- The working surface of a robot vacuum's main brush: it flicks dust and crumbs from hard floors and rugs into the air stream.
- Carried on an ABS tube, Ø20 outside and 169 mm long, whose axis runs 19 mm above the floor.
- The roller's housing floats on trailing arms, so the roller rests on the floor; it can sink 1.7 mm and rise 6 mm.
- Turns at 1,300 rpm with 0.05 N m; 0.2 N m at a jam. Its underside moves aft.
- Above it is a tunnel of 20 mm radius about the same axis. Fixed cord guards below come to within 19.1 mm of the axis.
- Must stay in touch with the floor throughout each turn, without drumming.
- Meets hair, grit and damp, and is rinsed by the owner.
- 300,000 a year.

Soft blades shed hair better than bristles and rinse clean, so I mould them in TPE straight over the ABS tube. It bonds to ABS, and a 1.5 mm sleeve right round the tube gives it the area to do so.

There are eight fins, 45° apart, reaching a radius of 19 mm: they just touch the floor and clear the tunnel by 1 mm. Cord guards at 19.1 mm from the axis would be only 0.1 mm away, less than a TPE moulding holds, and some tips would rub on them. I have asked the guards' designer to take 0.4 mm off them, back to 19.5 mm from the axis, which leaves a gap of 0.5 mm. Each fin tapers from 2 mm where it leaves the sleeve to 1 mm at the tip, so the bend spreads along it instead of gathering at the root. The tips trail the roots by about 12°, so the floor's drag folds the fins further the way they already lean. Tips that led the turn would chatter: where friction is above about 0.3, as TPE has on most dry floors, the drag would pull them back through upright, where they stand 0.4 mm taller.

Straight fins would slap the floor eight times a turn. I twist them by 100° over the length, more than two pitches, so at least two fins are always on the floor somewhere and the load stays even. The twist would lock a hard part in a two-part mould; TPE is soft enough to strip out.

CAD program (FreeCAD, mm):

```python
"""Roller fins. The origin is on the roller's axis, in the tube's end at the robot's right; z runs along the tube to the robot's left.
Seen from +z, the roller turns anticlockwise."""

import math
import FreeCAD as App
import Part
from FreeCAD import Vector

ROLLER_R = 19
ROLLER_X = (-88, 81)
FINS = 8
FIN_TWIST = 100
CORE_D = 20


def polar(r, angle):
    return Vector(r * math.cos(math.radians(angle)), r * math.sin(math.radians(angle)), 0)


def root_angle(start, end, r):
    """The angle at which the line from start, inside the circle of radius r, to end leaves the circle."""
    way = end - start
    a, b, c = way.dot(way), start.dot(way), start.dot(start) - r * r
    p = start + way * ((-b + math.sqrt(b * b - a * c)) / a)
    return math.degrees(math.atan2(p.y, p.x))


ROLLER_L = ROLLER_X[1] - ROLLER_X[0]
SLEEVE_R = CORE_D / 2 + 1.5
STEP = 360 / FINS

# the tips trail the turn
root_0 = root_angle(Vector(10.6, -1.2, 0), polar(ROLLER_R, -14), SLEEVE_R)
root_1 = root_angle(Vector(10.6, 1.2, 0), polar(ROLLER_R, -11), SLEEVE_R)

edges = []
for k in range(FINS):
    turn = k * STEP
    corners = [
        polar(SLEEVE_R, root_0 + turn),
        polar(ROLLER_R, -14 + turn),
        polar(ROLLER_R, -11 + turn),
        polar(SLEEVE_R, root_1 + turn),
    ]
    edges += [Part.LineSegment(p, q).toShape() for p, q in zip(corners, corners[1:])]
    # the sleeve between this fin and the next
    middle = polar(SLEEVE_R, (root_1 + root_0 + STEP) / 2 + turn)
    edges.append(Part.Arc(corners[3], middle, polar(SLEEVE_R, root_0 + STEP + turn)).toShape())
section = Part.Wire(edges)

# a straight sweep, turned by a helix
spine = Part.Wire(Part.makeLine(Vector(0, 0, 0), Vector(0, 0, ROLLER_L)))
helix = Part.Wire(Part.makeHelix(360 / FIN_TWIST * ROLLER_L, ROLLER_L, 1).Edges)
sweep = Part.BRepOffsetAPI.MakePipeShell(spine)
sweep.setAuxiliarySpine(helix, True, 0)
sweep.add(section)
sweep.build()
sweep.makeSolid()

fins = sweep.shape().cut(Part.makeCylinder(CORE_D / 2, ROLLER_L))

result = fins
Part.show(result)
```
